If the rubber balls that carry a drone's camera gimbal tear, something must still hold it. Four of these do that.

Heights count down from the underside of the fixed upper plate. The lower plate, which carries the gimbal, floats on the balls from 16 to 17.5 mm down. It has a 10 mm hole at each catch. Round each catch three balls are buttoned through it, 12.5 mm from the catch's axis. Their rubber lips stand 1.5 mm out below the plate and taper from 11 to 9 mm across. An M3 × 30 button-head screw comes up through the catch and the 1.5 mm upper plate into a thread behind it, which needs at least 5 mm of it.

In normal flight the lower plate must move 2 mm sideways and 3 mm down without touching. If the balls go, the catches carry about 1.3 kg, or some 140 N together in a hard landing. It hangs in the open under the aircraft. 160 a year.

The catch is a flanged sleeve, clamped to the upper plate by its screw and otherwise touching nothing. It is turned from 6061-T6 bar and drilled through at 3.2 mm.

The shank is 5.5 mm across, which leaves 2.25 mm all round in the 10 mm hole. The flange's upper face lies 22.3 mm down, 4.8 mm under the floating plate. Both gaps are more than the movement asked for, the lower one because the balls' lips hang lower than the plate. With the plate 3 mm down and 2 mm aside, they reach 22 mm down over the flange's edge and clear it by 0.3 mm. A gap of 4 mm would do for the plate alone, but the lips would press 0.5 mm into the flange.

The flange is 14 mm across, so the 10 mm hole cannot slip over it. It is 1 mm thick, and the screw's head backs its middle. The load is only about 35 N each, which makes some 30 MPa in bending.

The overall length is 23.3 mm. With the upper plate's 1.5 mm, the M3 × 30 screw has 5.2 mm left for its thread. A flange 1.5 mm thick would leave it only 4.7 mm.

CAD program (FreeCAD, mm):

```python
"""Drop catch."""

import FreeCAD as App
import Part
from FreeCAD import Vector

SHEET = 1.5
EQUIPMENT_DECK_Z = -61
PILLAR_LENGTH = 13
BALL_GAP = 16
CATCH_D = 5.5
CATCH_FLANGE = 14
CATCH_FLANGE_THICKNESS = 1
CATCH_GAP = 4.8  # under the lower plate, so that the balls' lips stay clear of the flange
UPPER_PLATE_Z = EQUIPMENT_DECK_Z - PILLAR_LENGTH - SHEET
LOWER_PLATE_Z = UPPER_PLATE_Z - BALL_GAP - SHEET


def turn(points):
    """Revolves a section of (radius, height) corners about z."""
    corners = [Vector(radius, 0, height) for radius, height in points]
    face = Part.Face(Part.makePolygon(corners + corners[:1]))
    return face.revolve(Vector(0, 0, 0), Vector(0, 0, 1), 360)


CATCH_LENGTH = UPPER_PLATE_Z - LOWER_PLATE_Z + CATCH_GAP + CATCH_FLANGE_THICKNESS
CATCH_OUTSIDE = [(CATCH_FLANGE / 2, 0), (CATCH_FLANGE / 2, CATCH_FLANGE_THICKNESS), (CATCH_D / 2, CATCH_FLANGE_THICKNESS), (CATCH_D / 2, CATCH_LENGTH)]
CATCH_BORE = 3.2


def make_drop_catch():
    """Hangs free through the lower damper plate; its flange holds the gimbal if the balls tear.

    Here z counts up from the flange's underside, and the upper plate's underside lies at z = 23.3.
    The constants that end in _Z count up from the mid-plane of the aircraft's arms instead.
    """
    return turn([(CATCH_BORE / 2, 0), *CATCH_OUTSIDE, (CATCH_BORE / 2, CATCH_LENGTH)])


result = make_drop_catch()
Part.show(result)
```
